A tall cabinet door of 1.5 mm steel needs stiffening along both long sides, and its foam seal needs something to sit on. Design the upright bar for this; 240 a year, two per door.

The door is a tray 1290 mm high outside and 1287 inside, with an inner bend radius of 1.5 mm. From its inner face to the cabinet it has 13.5 mm of depth. The foam is 10 mm wide and 5 thick, and should be 3.5 thick when the door is shut.

At top and bottom the bar meets a level one of the same section. Together they must give the foam an unbroken flat seat round all four corners, with no opening for dust. The bar is fixed to the door for good before coating. Keep it light, as the door hangs on two small hinges.

The depth sets the section: 13.5 less 3.5 of squeezed foam leaves 10 mm, and the foam is 10 wide. A 10 x 10 mm square tube therefore fits both ways and can be bought as stock. Its edges are rounded to 2 mm, so the flat under the foam is 6 mm wide: the foam gets its full squeeze there, and less over the 2 mm at each side. S235 welds readily to the door's sheet.

A 1 mm wall keeps the bar to about 0.33 kg, where a solid one would weigh 1 kg. Most of the stiffness remains, because the metal lies at the outside.

Both ends are sawn at 45 degrees. Mitred corners give the foam a continuous face and close the tube's ends, which a square butt joint would leave open at one bar.

The tube is 1284 mm long at its outer side and 1264 at its inner. Inside the 1287 mm tray that leaves 1.5 at each end, so the bar clears the bend's radius and lies flat on the sheet.

Sawing is the only operation before welding.

The model, in FreeCAD:

```python
"""Door stile, laid along x; its longer side, toward +Y, is the door's outer one."""

import FreeCAD as App
import Part
from FreeCAD import Vector

SHEET = 1.5
OPENING_W = 480
REAR_DOOR_Z = (200, 1460)
REAR_LAP = 15
REAR_W = OPENING_W + 2 * REAR_LAP
REAR_H = REAR_DOOR_Z[1] - REAR_DOOR_Z[0] + 2 * REAR_LAP
DOOR_TUBE = 10
DOOR_TUBE_WALL = 1
DOOR_TUBE_R = 2
DOOR_FRAME = (REAR_W - 4 * SHEET - DOOR_TUBE, REAR_H - 4 * SHEET - DOOR_TUBE)


def rounded(length, size, radius):
    """A square bar along x, centred on the origin, with its long edges rounded."""
    bar = Part.makeBox(length, size, size, Vector(-length / 2, -size / 2, -size / 2))
    return bar.makeFillet(radius, [e for e in bar.Edges if e.BoundBox.XLength > length / 2])


length = DOOR_FRAME[1]

half = DOOR_TUBE / 2
outer = rounded(length + DOOR_TUBE, DOOR_TUBE, DOOR_TUBE_R)
inner = rounded(length + DOOR_TUBE, DOOR_TUBE - 2 * DOOR_TUBE_WALL, DOOR_TUBE_R - DOOR_TUBE_WALL)
tube = outer.cut(inner)

mitre = Part.Face(Part.makePolygon([
    Vector(length / 2 - half, -half, -half),
    Vector(length / 2 + half, half, -half),
    Vector(-length / 2 - half, half, -half),
    Vector(-length / 2 + half, -half, -half),
    Vector(length / 2 - half, -half, -half),
])).extrude(Vector(0, 0, DOOR_TUBE))

result = tube.common(mitre)
Part.show(result)
```
